- Carries a battery cart's electrics on the rear wall inside its box, and goes in already wired.
- Datum: mid-width, 64 mm above the box floor. Places are (across, up) in mm.
- M5 wall screws, from outside: (±180, 12) and (±180, 135).
- M4 screws: controller ±81, ±25 about (25, 190); contactor ±29 about (167, 185); breaker ±29 about (167, 90); fuses ±20 about (97, 85); converter ±28 about (-174, 80); resistor ±21 about (-50, 70).
- Control board, M3: ±55.5, ±40 about (-140, 181), 6 mm clear of the surface.
- These units reach from -208 to 202 across and to 228 up.
- Side walls at ±248; a ledge at 238.
- The controller gives off about 25 W. Damp air.
- 300 a year.

Once the panel is in the box nobody can reach behind it, so every thread has to be fixed to it beforehand. The holes are sized for self-clinching parts: fourteen of 5.4 mm for M4 nuts, four of 4.2 mm for the board's standoffs, and four of 7.1 mm for those that meet the wall screws.

The outline follows the units: 420 mm wide and 230 mm high. It passes under the ledge with 8 mm to spare. Corners are rounded by 4 mm.

Aluminium 5052-H32, 2 mm thick, spreads the controller's heat and needs no paint in damp air. Both faces together have 0.19 m². Bare aluminium radiates little, so at some 5 W/m²K, 25 W warms the panel by about 26 K. That is an estimate to be tested, since the units cover part of the front.

The sheet stays flat, so laser cutting finishes it in one step.

CAD program (FreeCAD, mm):

```python
"""Equipment panel. Its front is Z = 0. It spreads the controller's heat."""

import FreeCAD as App
import Part
from FreeCAD import Vector

PANEL_W = 420
PANEL_H = 230
PANEL_T = 2
PANEL_SCREWS = [(x, z) for x in (-180, 180) for z in (12, 135)]
CLINCH = {4: (5.4, 7.9, 2), 6: (8.7, 11, 4)}
CLINCH_HOLE = CLINCH[4][0]
STANDOFF_D = {3: 4.2, 5: 7.1}
FOOT_EAR = 12
CONTROLLER, CONTROLLER_AT = (150, 75, 40), (25, 190)
CONTACTOR, CONTACTOR_AT = (46, 44, 40), (167, 185)
BREAKER, BREAKER_AT = (46, 40, 32), (167, 90)
FUSE_BOX, FUSE_BOX_AT = (28, 30, 26), (97, 85)
CONVERTER, CONVERTER_AT = (44, 32, 22), (-174, 80)
RESISTOR = (30, 16, 14)
RESISTOR_AT = (-50, 70)
BOARD_AT = (-140, 181)
BOARD_HOLES = [(x, y) for x in (-55.5, 55.5) for y in (-40, 40)]
SIDES = (-1, 1)


def foot_holes(size):
    """Where a panel unit is screwed down: once in each ear, twice in a wide one."""
    return [(s * (size[0] + FOOT_EAR) / 2, y) for s in SIDES for y in ((-size[1] / 3, size[1] / 3) if size == CONTROLLER else (0,))]


UNITS = [(CONTROLLER, CONTROLLER_AT), (CONTACTOR, CONTACTOR_AT), (BREAKER, BREAKER_AT), (FUSE_BOX, FUSE_BOX_AT), (CONVERTER, CONVERTER_AT), (RESISTOR, RESISTOR_AT)]
UNIT_SCREWS = [(u + x, v + y) for size, (u, v) in UNITS for x, y in foot_holes(size)]
BOARD_SCREWS = [(BOARD_AT[0] + x, BOARD_AT[1] + y) for x, y in BOARD_HOLES]
PANEL_HOLES = [(UNIT_SCREWS, CLINCH_HOLE), (BOARD_SCREWS, STANDOFF_D[3]), (PANEL_SCREWS, STANDOFF_D[5])]

panel = Part.makeBox(PANEL_W, PANEL_H, PANEL_T, Vector(-PANEL_W / 2, 0, -PANEL_T))
corners = [e for e in panel.Edges if e.BoundBox.ZLength > PANEL_T / 2]
panel = panel.makeFillet(2 * PANEL_T, corners)

holes = [
    Part.makeCylinder(d / 2, 3 * PANEL_T, Vector(x, y, -2 * PANEL_T))
    for places, d in PANEL_HOLES
    for x, y in places
]
panel = panel.cut(holes)

result = panel
Part.show(result)
```
